The back frame of a wearable exoskeleton ends in two upright 25 mm square tubes, 45 mm apart centre to centre, and this part ties their lower ends together from behind. Each tube has a 6.6 mm hole for an M6 bolt, running front to back, 12.5 mm above its end; the bolts are tightened to 4 N m with 12 mm washers, and a 10 mm round spacer, 23.8 mm long, is available to carry each bolt's clamping force. A helper may lift the whole 21 kg frame by this part, indoors or on dry streets, and two are needed a year.

Two parts a year and a 45 mm span call for a piece of the frame's own stock: 25 × 25 × 1.2 mm S235 tube, sawn to 70 mm, drilled and zinc-plated. At 70 mm it ends flush with the outer faces of the two uprights.

Lifting 21 kg at its middle gives 206 × 0.045 / 4 = 2.3 N m, or about 3 MPa, so strength doesn't set the section. Bolt clamping does, because a 1.2 mm wall would cave in under the washer. Each 6.6 mm bolt hole is therefore opened to 10.1 mm in one wall only. The spacer enters there and stands on the inside of the other wall, and the bolt squeezes the spacer instead of the tube. The open ends need no caps for this job.

CAD program (CadQuery, mm):

```python
"""Stem closer. Z runs along the tube from its middle; on the frame it lies level, with +Y and the 10.1 mm holes to the rear, away from the uprights."""

import cadquery as cq

SMALL = 25
WALL = 1.2
CORNER = 2
M6_HOLE = 6.6
CRUSH_HOLE = 10.1
STEM_SPACING = 45

length = STEM_SPACING + SMALL
inside = SMALL - 2 * WALL

bore = cq.Workplane("XY").box(inside, inside, length).edges("|Z").fillet(CORNER - WALL)
tube = cq.Workplane("XY").box(SMALL, SMALL, length).edges("|Z").fillet(CORNER).cut(bore)

# The tube's +Y face, looking out, with local x along the tube
back = cq.Workplane("ZX", origin=(0, SMALL / 2, 0))

result = (
    tube.copyWorkplane(back)
    .rarray(STEM_SPACING, 1, 2, 1)
    .cboreHole(M6_HOLE, CRUSH_HOLE, SMALL / 2)
)
```
